This lever tilts the camera head of a surgical robot, 10° up and 40° down, and must stop it 1° and 3° beyond. One per robot, ten a year, inside a closed drum.

All from the tilt axis, with the head level:
- It turns on a 15 × 24 × 5 bearing on a fixed stub.
- The motor's pinion has 20 teeth of module 0.5 and a 7 mm face, in the lever's own plane. It sits 36 mm out, 40° behind upright. Its teeth are thinned by 0.012 mm. Only screws locate its mount, so the centres may close by 0.1 mm.
- A fixed 3 mm pin stands 22 mm out, 27° behind upright.
- The head's strut, 22 mm wide and 7 mm thick, rests on the lever 27 mm above the axis, from 9 mm behind it to 9 mm in front; its other 4 mm lap the lever's front face. Its two M3 screws come from the front at 17 and 23 mm.
- Two shoulder motors pass through the lever's plane, both with their middles 30 mm out: one of 32 mm diameter, 130° in front of upright, and the 26 mm brake of the other, 130° behind.

Peak torque is 3 N m. The head's weight keeps one flank loaded over most of the range.

Bearing seat, strut foot, gear and stop go into one plate of 42CrMo4, 7 mm thick like pinion and strut. It is milled to the tooth tips, bored, slotted and tapped, then hobbed.

Centres of 36 mm with a 20-tooth pinion call for 124 teeth. Only 23 are cut, a span of 67°, which covers the 54° between the stops with some to spare at both ends. The peak tooth force is 3 N m / 31 mm = 97 N.

If the centres close by 0.1 mm, the mesh loses 2 × 0.1 × tan 20° = 0.07 mm of play. I therefore thin the sector's teeth by 0.06 mm; with the pinion's 0.012 that about covers it, and the head's weight takes up the slack.

The pin runs in a through slot 3.4 mm wide whose ends are the stops. The bearing seat is 5 mm deep, with a 21 mm hole behind it through which the inner ring can be pressed. The hub round it is 27 mm across and clears the front motor by 0.5 mm; with the head at its upper stop, the sector's edge clears the other motor's brake by 0.9 mm.

The part in FreeCAD (millimetres):

```python
"""Tilt sector. The ends of its slot stop the head on a fixed pin.

Drawn with the head level: x points up, y to the front, and z along the tilt axis, outward from the middle of the robot.
The plate lies between z = 19.5 and 26.5, and its bearing seat opens outward."""

import math
import FreeCAD as App
import Part
from FreeCAD import Vector

RANGE = dict(tilt=(-10, 40))
OVERRUN, SHORT_OVERRUN = 3, 1  # from the end of a range to its stop; less where the arm swings in and the head looks up
PITCH = {3: 0.5}
BEARING = {"6802": (15, 24, 5)}  # ISO 15
LEAD_IN = 0.3
BEARING_FIT = {"6802": 0.01}  # interference of a pressed ring: k5 to m5, N7
DOWEL = 3
STOP_PLAY = 0.4
SMALL_MODULE = 0.5
TILT_TEETH = 124
Y = Vector(0, 1, 0)
Z = Vector(0, 0, 1)


def polar(radius, angle):
    return Vector(radius * math.cos(math.radians(angle)), radius * math.sin(math.radians(angle)), 0)


def between_teeth(teeth, *counts):
    return tuple((count + 0.5) * 360 / teeth for count in counts)


CHEEK_IN = 19.5
CHEEK_OUT = 26.5
TILT_BACKLASH = 0.06  # off each tooth of the sector, as only screws locate the motor's mount; the head's weight takes it up
TILT_GAPS = (-32, -9)  # the sector ends in the middle of these tooth gaps
TILT_HUB, TILT_SPAN = 27, between_teeth(TILT_TEETH, *TILT_GAPS)
TILT_PIN_R, TILT_PIN_ANGLE, TILT_STOPS = 22, -27, (RANGE["tilt"][0] - SHORT_OVERRUN, RANGE["tilt"][1] + OVERRUN)
STRUT_FOOT = 27
STRUT_W = 18
LAP_HOLES = (17, 23)
STRUT_X = (CHEEK_IN + CHEEK_OUT) / 2


def line(start, end):
    return Part.LineSegment(start, end).toShape()


def arc(start, middle, end):
    return Part.Arc(start, middle, end).toShape()


def plate(edges):
    """The full thickness of the cheek, from an outline drawn at z = 0."""
    face = Part.Face(Part.Wire(edges))
    face.translate(Z * CHEEK_IN)
    return face.extrude(Z * (CHEEK_OUT - CHEEK_IN))


def bore(point, d, depth):
    """A seat with its lead-in."""
    return [
        Part.makeCylinder(d / 2, depth, point - Z * depth),
        Part.makeCone(d / 2, d / 2 + LEAD_IN, LEAD_IN, point - Z * LEAD_IN),
    ]


def tap(point, way, size, depth):
    """A blind thread, drilled two and a half pitches deeper."""
    core = (size - PITCH[size]) / 2
    return [
        Part.makeCylinder(size / 2, depth, point, way * -1),
        Part.makeCylinder(core, depth + 2.5 * PITCH[size], point, way * -1),
    ]


def housing_r(name):
    return (BEARING[name][1] - BEARING_FIT[name]) / 2


def stop_groove(radius, middle, reach):
    """The arc in which a stop pin runs "reach" degrees each way."""
    reach -= math.degrees(STOP_PLAY / 2 / radius)
    half = (DOWEL + STOP_PLAY) / 2
    first, last = middle - reach, middle + reach
    inner, outer = radius - half, radius + half
    return [
        arc(polar(outer, first), polar(outer, middle), polar(outer, last)),
        arc(polar(outer, last), polar(radius, last) + polar(half, last + 90), polar(inner, last)),
        arc(polar(inner, last), polar(inner, middle), polar(inner, first)),
        arc(polar(inner, first), polar(radius, first) + polar(half, first - 90), polar(outer, first)),
    ]


def flank(module, teeth, backlash):
    """Radius and half angle of an involute tooth at its root, its middle and its tip."""
    pitch, pressure = module * teeth / 2, math.radians(20)
    base, root, tip = pitch * math.cos(pressure), pitch - 1.25 * module, pitch + module

    def half(radius):
        roll = math.acos(base / radius)
        return math.degrees((math.pi * module / 2 - backlash) / (2 * pitch) + math.tan(pressure) - pressure - math.tan(roll) + roll)

    return [(r, half(r)) for r in (root, (root + tip) / 2, tip)]


def lever_plan():
    """The outline, counter-clockwise from the first end of the teeth, and its two inside corners."""
    tooth = flank(SMALL_MODULE, TILT_TEETH, TILT_BACKLASH)
    step = 360 / TILT_TEETH
    gap_r = tooth[0][0] * math.cos(math.radians(step / 2 - tooth[0][1]))  # middle of the flat between two teeth
    start = here = polar(gap_r, TILT_SPAN[0])
    edges = []
    for k in range(TILT_GAPS[0] + 1, TILT_GAPS[1] + 1):
        rise = [polar(r, k * step - half) for r, half in tooth]
        fall = [polar(r, k * step + half) for r, half in reversed(tooth)]
        edges += [line(here, rise[0]), arc(*rise), line(rise[2], fall[0]), arc(*fall)]
        here = fall[2]

    root = math.sqrt(TILT_HUB**2 - STRUT_W**2) / 2
    corners = [Vector(root, STRUT_W / 2, 0), polar(TILT_HUB / 2, TILT_SPAN[0])]
    points = [
        here,
        polar(gap_r, TILT_SPAN[1]),
        Vector(STRUT_FOOT, STRUT_FOOT * math.tan(math.radians(TILT_SPAN[1])), 0),
        Vector(STRUT_FOOT, STRUT_W / 2, 0),
        corners[0],
    ]
    edges += [line(a, b) for a, b in zip(points, points[1:])]
    edges.append(arc(corners[0], Vector(-TILT_HUB / 2, 0, 0), corners[1]))
    edges.append(line(corners[1], start))
    return edges, corners


outline, corners = lever_plan()
sector = plate(outline)
inside = [e for e in sector.Edges if any((e.CenterOfMass - corner - Z * STRUT_X).Length < 0.01 for corner in corners)]
sector = sector.makeFillet(3.2, inside)

# bearing seat, and two threads in the front face for a strut
tools = [Part.makeCylinder((BEARING["6802"][1] - 3) / 2, CHEEK_OUT - CHEEK_IN, Z * CHEEK_IN)]
tools += bore(Z * CHEEK_OUT, 2 * housing_r("6802"), BEARING["6802"][2])
for x in LAP_HOLES:
    tools += tap(Vector(x, STRUT_W / 2, STRUT_X), Y, 3, 7)

up, down = TILT_STOPS
tools.append(plate(stop_groove(TILT_PIN_R, TILT_PIN_ANGLE - (up + down) / 2, (down - up) / 2)))

for tool in tools:
    sector = sector.cut(tool)

result = sector
Part.show(result)
```
